This part carries a drone's propeller motor and tilts it ±35°. Datum: the tilt axis. w points to the propeller, v runs along the axis, u across.

The motor (36 base, four M3 on a 25 circle) pulls 32 N along w. Its cooling air enters through the base, and a 4.5 cable must pass close to the axis. The fork's cheeks are 25 apart; their shoulders slope at 38°, 8.5 from the axis, and stop the tilt.

Pins enter along v from both sides. Each has a 3.99 shank to v = 9.1 and an M4 thread to 3.6, and clamps a spacer at v = 12. A pushrod ball, 5 wide with an M2 screw, sits at u = -12, v = 0 and pushes with up to 92 N along w when upright, and with up to 124 N, 42° off w, at the stops. A cowl of 39.15 bore goes round, with M2 screws at 28, 152, 208 and 332°, w = 10.5.

Tilting the spinning rotor twists the pins with up to 1.3 N m. 500 a year.

The 1.3 N m twist over bearings about 31 mm apart loads each pin with some 42 N, more than thrust does. The pins must therefore sit with almost no play. Each hole has a reamed 4 mm mouth ahead of its thread, so the plain shank takes the bending and the thread only clamps.

I mill the part from aluminium 6061-T6, mostly from two sides. A 24 x 9 mm bar lies between the cheeks. On it sits a disc, 38.8 mm across and 4 mm thick, with its underside at w = 8.5, where it meets the sloping shoulders at 38°.

The crank is 3.4 mm thick but 13 mm deep in the direction of push. 92 N at 7.5 mm gives about 7 MPa in bending. At a stop, 83 of the rod's 124 N act along the crank, 4.2 mm beside its middle. They bend it the thin way and bring the stress to about 25 MPa, still less than a tenth of the alloy's yield strength.

Two open slots in the disc let air into the motor. One in the bar, 6.4 mm wide, brings the cable to the axis. Being open at the rim, they let the cable be laid in with its plugs on. The cowl's screws go into threads in the rim.

The model, in FreeCAD:

```python
"""Motor cradle."""

import math
import FreeCAD as App
import Part
from FreeCAD import Vector


def rod(start, way, d, length):
    return Part.makeCylinder(d / 2, length, start, way)


LEFT = Vector(0, 1, 0)
TILT_CRANK = 12
PIN_PILOT, PILOT_LEAD_IN = (4, 4), 4.6  # reamed mouth ahead of the cradle's thread: it takes the shank, and so the bending
PLATE_D, PLATE_W, BAR_U, BAR_V, BAR_W, CRANK_V, CRANK_END = 38.8, (8.5, 12.5), 4.5, 12, -4.5, (-5.9, -2.5), 15.5  # motor cradle
CRADLE_R, SHAFT_RELIEF = 2, (8, 1.5)
AIR_SLOTS, LEAD_SLOT = [(9, 0, 9), (-10, 1.2, 6.4)], (1.7, 0, 6.4)
MOTOR_PCD = 25
MOTOR_HOLES = [(MOTOR_PCD / 2 * math.cos(math.radians(a)), MOTOR_PCD / 2 * math.sin(math.radians(a))) for a in (45, 135, 225, 315)]
COWL_SCREW_ANGLES = (28, 152, 208, 332)
CLEAR = {2: 2.4, 2.5: 2.9, 3: 3.4}  # ISO 273, medium


def drilled(mouth, way, d, depth):
    """A blind hole that ends in the drill's point."""
    return [rod(mouth - way * depth, way, d, depth), Part.makeCone(0, d / 2, 0.3 * d, mouth - way * (depth + 0.3 * d), way)]


CRADLE_BAR = [(BAR_U, -BAR_V), (BAR_U, BAR_V), (-BAR_U, BAR_V), (-BAR_U, CRANK_V[1]), (-CRANK_END, CRANK_V[1]), (-CRANK_END, CRANK_V[0]), (-BAR_U, CRANK_V[0]), (-BAR_U, -BAR_V)]
COWL_TAP_DEPTH, TAP_RUN_ON = 6, 1.5  # drilled depth
TAP_DRILL = {2: 1.6, 4: 3.3}


def tapped(mouth, way, d, depth):
    """A blind thread at its major diameter, with the tap drill running on 1.5 mm and more."""
    thread = depth - TAP_RUN_ON
    return [rod(mouth - way * thread, way, d, thread + 1), *drilled(mouth, way, TAP_DRILL[d], depth)]


def cradle_bar():
    outline = Part.makePolygon([Vector(x, y, BAR_W) for x, y in CRADLE_BAR + CRADLE_BAR[:1]])
    bar = Part.Face(outline).extrude(Vector(0, 0, PLATE_W[0] - BAR_W))
    corners = [e for e in bar.Edges if e.BoundBox.ZLength > 1
               and abs(e.CenterOfMass.x + BAR_U) < 0.1 and abs(e.CenterOfMass.y) < BAR_V - 1]
    return bar.makeFillet(CRADLE_R, corners)


def open_slot(u, v, wide, z0, z1):
    """A slot from its round end out to the nearer rim."""
    r = wide / 2
    end = u + math.copysign(PLATE_D / 2, u)
    a, b = Vector(u, v + r, z0), Vector(u, v - r, z0)
    c, d = Vector(end, v - r, z0), Vector(end, v + r, z0)
    tip = Vector(u - math.copysign(r, u), v, z0)
    outline = Part.Wire([
        Part.Arc(a, tip, b).toShape(),
        Part.LineSegment(b, c).toShape(),
        Part.LineSegment(c, d).toShape(),
        Part.LineSegment(d, a).toShape(),
    ])
    return Part.Face(outline).extrude(Vector(0, 0, z1 - z0))


UP = Vector(0, 0, 1)

plate = rod(Vector(0, 0, PLATE_W[0]), UP, PLATE_D, PLATE_W[1] - PLATE_W[0])
for x, y in MOTOR_HOLES:
    plate = plate.cut(rod(Vector(x, y, PLATE_W[0] - 1), UP, CLEAR[3], PLATE_W[1] - PLATE_W[0] + 2))
for slot in AIR_SLOTS:
    plate = plate.cut(open_slot(*slot, PLATE_W[0] - 1, PLATE_W[1] + 1))

bar = cradle_bar().cut(open_slot(*LEAD_SLOT, BAR_W - 1, PLATE_W[0]))
cradle = plate.fuse(bar).removeSplitter()

cradle = cradle.cut(rod(Vector(0, 0, PLATE_W[1] - SHAFT_RELIEF[1]), UP, SHAFT_RELIEF[0], SHAFT_RELIEF[1] + 1))

# M4 behind a reamed mouth
cradle = cradle.cut(rod(Vector(0, -BAR_V - 1, 0), LEFT, PIN_PILOT[0], 2 * BAR_V + 2))
for side in (1, -1):
    cradle = cradle.cut(Part.makeCone(PILOT_LEAD_IN / 2, 0, PILOT_LEAD_IN / 2, Vector(0, side * BAR_V, 0), LEFT * -side))

for angle in COWL_SCREW_ANGLES:
    way = Vector(math.cos(math.radians(angle)), math.sin(math.radians(angle)), 0)
    mouth = way * (PLATE_D / 2) + Vector(0, 0, sum(PLATE_W) / 2)
    for tool in tapped(mouth, way, 2, COWL_TAP_DEPTH):
        cradle = cradle.cut(tool)

cradle = cradle.cut(rod(Vector(-TILT_CRANK, CRANK_V[0] - 1, 0), LEFT, 2, 6))  # M2 for the ball link

result = cradle.removeSplitter()
Part.show(result)
```
